A grill's burner valve has a taper plug turned by a knob. Design the body that holds the plug and joins the gas connections.

Datum: the body's top face, on the stem's axis.

- Plug: 1:6 taper on diameter, 12 mm at 2 mm down, ending 20 mm down. Its ports are 14 mm down; gas leaves through its lower end. At off, the nearest port, 3.5 mm wide, is 90° from the inlet.
- Inlet: R 1/8 taper nipple, square to the stem, 14 mm down; mouth 20 mm from the axis.
- Outlet: M8 x 1 jet with a 10.7 mm shank, at 135° to the upward stem, on the side away from the inlet. Its axis crosses the stem's 31 mm down; its seat is 21 mm from there.
- The cap is held by two M3 screws, 14 mm either side of the axis, on a line square to the stem and the inlet.
- Propane at 2.74 kPa, tested at 0.15 bar. Outdoors.
- 4,000 a year.

Three passages meet at two angles in one small gas-tight piece, so it is hot forged in brass CW617N and then bored. The forging lies on its side, with all three axes in the parting plane.

An 18 mm barrel leaves 2.8 mm of wall round the top of the seat. The inlet boss is 15 mm and the outlet 13 mm, about 2.5 mm outside their threads. A diamond flange carries the cap screws.

Shut-off sets the inlet's bore. At 14 mm down the seat's radius is 5 mm. A 5 mm inlet covers 30° each side and the plug's port 20.5°, so 39.5° of seat, or 3.4 mm, stays between them at off.

An 8.5 mm bore below the plug leads to a 4.5 mm outlet passage, and the two drillings meet at the elbow. The plug's seat is reamed after the inlet is drilled, which removes the burr where the inlet breaks through, and is lapped last.

The jet's shoulder needs a flat seat. A mouth left as forged keeps its draft: it peaks along the parting line and falls 0.5 mm to each side, so the shoulder would touch only the ridge and couldn't seal. The outlet is therefore forged 1 mm longer and then faced flat, square to its axis, 21 mm from where that axis crosses the stem's. The cut takes 1 mm off the ridge and still 0.5 mm at the sides.

The model, in FreeCAD:

```python
"""Valve body."""

import FreeCAD as App
import Part
from FreeCAD import Vector

PORT_Z, ELBOW_Z, NOSE_L, INLET_L, EAR_X, BODY_BORE, PORT_THREAD = -14, -31, 21, 20, 14, 8.5, 11  # valve body
PIPE_D = 9.728
PIPE_L = 10
PLUG_D = 12
PLUG_TAPER = 1 / 6
PLUG_Z = (-20, -2)
FACING = 1  # forged on to the outlet's mouth, and cut off to leave the jet a flat seat
NOSE = App.Placement(Vector(0, 0, ELBOW_Z), App.Rotation(Vector(1, 0, 0), -135))
INLET = App.Placement(Vector(0, 0, PORT_Z), App.Rotation(Vector(1, 0, 0), 90))
BODY_PORTS = [  # mouth, bore and its length, tap drill, thread and its length
    (NOSE * App.Placement(Vector(0, 0, NOSE_L), App.Rotation()), 4.5, NOSE_L, 7, 8, PORT_THREAD),
    (INLET * App.Placement(Vector(0, 0, INLET_L), App.Rotation()), 5, INLET_L - 2, 8.7, PIPE_D, PIPE_L),
]


def across(points, half=30):
    """An outline in XZ extruded to both sides of its plane."""
    outline = [Vector(x, -half, z) for x, z in points]
    return Part.Face(Part.makePolygon(outline + outline[:1])).extrude(Vector(0, 2 * half, 0))


def valve_flange():
    corners = [Vector(EAR_X + 8, 0, 0), Vector(0, 12.5, 0), Vector(-EAR_X - 8, 0, 0), Vector(0, -12.5, 0)]
    flange = Part.Face(Part.makePolygon(corners + corners[:1])).extrude(Vector(0, 0, -9))
    ends = [e for e in flange.Edges if e.BoundBox.ZLength > 8 and abs(e.CenterOfMass.x) > EAR_X]
    flange = flange.makeFillet(3.9, ends)
    sides = [e for e in flange.Edges if e.BoundBox.ZLength > 8 and abs(e.CenterOfMass.y) > 12]
    flange = flange.makeFillet(10.8, sides)
    return flange.common(across([(-20, -5.5), (0, -7), (20, -5.5), (20, 0), (-20, 0)]))


def seat_r(z):
    return PLUG_D / 2 + (z - PLUG_Z[1]) * PLUG_TAPER / 2


def valve_forging():
    forging = (
        valve_flange()
        .fuse(Part.makeCylinder(9, -ELBOW_Z, Vector(0, 0, ELBOW_Z)))
        .fuse(Part.makeSphere(9, Vector(0, 0, ELBOW_Z)))
    )
    for place, r, length in ((NOSE, 6.5, NOSE_L + FACING), (INLET, 7.5, INLET_L)):
        branch = Part.makeCylinder(r, length + 1).common(
            across([(-10, 0), (10, 0), (10, length - 0.8), (0, length), (-10, length - 0.8)])
        )
        branch.Placement = place
        forging = forging.fuse(branch)
    return forging.removeSplitter()


def drill_hole(d, depth):
    """The room that a twist drill leaves, down from z = 0."""
    tip = 0.3 * d
    return Part.makeCylinder(d / 2, depth + 1, Vector(0, 0, -depth)).fuse(
        Part.makeCone(0, d / 2, tip, Vector(0, 0, -depth - tip))
    )


low = PLUG_Z[0] - 1
seat = Part.makeCylinder(8, 2 * FACING)  # the jet's seat
seat.Placement = BODY_PORTS[0][0]
body = (
    valve_forging()
    .cut(Part.makeCone(seat_r(low), seat_r(0), -low, Vector(0, 0, low)))
    .cut(drill_hole(BODY_BORE, -ELBOW_Z))
    .cut(seat)
)
for place, bore, length, core, d, depth in BODY_PORTS:
    thread = Part.makeCylinder(d / 2, depth + 1, Vector(0, 0, -depth))
    for tool in (drill_hole(bore, length), drill_hole(core, depth + 1.6), thread):
        tool.Placement = place
        body = body.cut(tool)
for x in (-EAR_X, EAR_X):
    body = body.cut(Part.makeCylinder(1.5, 9, Vector(x, 0, -9)))

result = body.removeSplitter()
Part.show(result)
```
